The stem carries a gas meter's sensors into the pipe and its electronics above. It slides through a seal, must show its depth from outside, and should pass little heat upwards. Four thin leads run up inside.

From its lower end, in use:
- 0: bulkhead, 18 mm outside, with a 14.4 mm spigot 4 mm long.
- 180 and 186.5 mm: two O-rings for an 18 mm rod.
- 200 to 207.5 mm: a collet, squeezing with 12.8 kN in all.
- 214.5 mm: top of the nut, where depth is read.
- 373 to 385 mm: pointer clamp, 18.1 mm bore.
- 386 to 400 mm: collar with an 18.2 mm socket, which ends at 400.

The stem slides 175 mm outwards and 64 mm inwards. Gas is at up to 25 bar (proof 37.5) and 200 °C; the head is at about 40 °C. Drag bends the stem by 4.1 N·m at the collet. Outdoors; 3,000 a year.

Long and thin-walled is what keeps the head cool, so I saw the stem from cold-drawn 18 x 2 mm tube in 316L. It is polished for the O-rings and suits the welds at both ends.

- **Heat:** between nut and collar it conducts at most 16 W/mK x 100 mm² x 160 K / 171 mm = 1.5 W. A solid bar would carry two and a half times as much.
- **Wall:** the collet presses with 12,800 / (π x 18 x 7.4) = 31 MPa. The tube's hoop stress then averages 31 x 9 / 2 = 140 MPa. Annealed 316L yields at 170 when cold but at about 135 at 200 °C, so an annealed tube is some 5 MPa short and can give way in a hot collet. I therefore order the tube cold-drawn, with a yield of at least 300 MPa when cold. About 240 of that is left at 200 °C, 1.7 times what the collet asks. The welds soften only the tube's ends, and the collet never grips within 25 mm of them. Tightening still needs a test, hot as well as cold. A 1 mm wall would see twice as much, 280 MPa, and yield in a hot collet even if cold-drawn. Drag adds only 11 MPa.
- **Lower end:** bored to 14.5 mm for 4.5 mm, to take the bulkhead's spigot.
- **Scale:** 21 marks, 10 mm apart, from 74.5 mm up. They are 0.01 mm deep, so the O-rings ride over them. Over the last 35 mm of withdrawal, and the last 4 mm inwards, no mark is left at the nut, which I accept.

The model, in CadQuery:

```python
"""Stem."""

import cadquery as cq

EDGE = 0.5  # usual chamfer
STEM_D, STEM_WALL, STEM_L = 18, 2, 400  # 316L tube, cold-drawn to a yield of at least 300 MPa: annealed, it can give way in a hot collet
GUARD_BORE = 14.5
SPIGOT = 4
TICKS, TICK_PITCH, TICK_Z, TICK_W, TICK_ARC, TICK_DEPTH = 21, 10, 74.5, 0.5, 40, 0.01  # depth scale, laser-engraved so lightly that the O-rings ride over it

STEM_SOCKET = [(GUARD_BORE / 2, 0), (GUARD_BORE / 2, SPIGOT + EDGE), (STEM_D / 2 - STEM_WALL, SPIGOT + 1)]

ticks = (
    cq.Workplane("XZ")
    .pushPoints([(STEM_D / 2, TICK_Z + k * TICK_PITCH) for k in range(TICKS)])
    .rect(2 * TICK_DEPTH, TICK_W)
    .revolve(TICK_ARC, (0, 0, 0), (0, 1, 0))
    .rotate((0, 0, 0), (0, 0, 1), 90 - TICK_ARC / 2)
)
stem = (
    cq.Workplane("XZ")
    .polyline(STEM_SOCKET + [(STEM_D / 2 - STEM_WALL, STEM_L), (STEM_D / 2, STEM_L), (STEM_D / 2, 0)])
    .close()
    .revolve(360, (0, 0, 0), (0, 1, 0))
    .cut(ticks)
)

result = stem
```
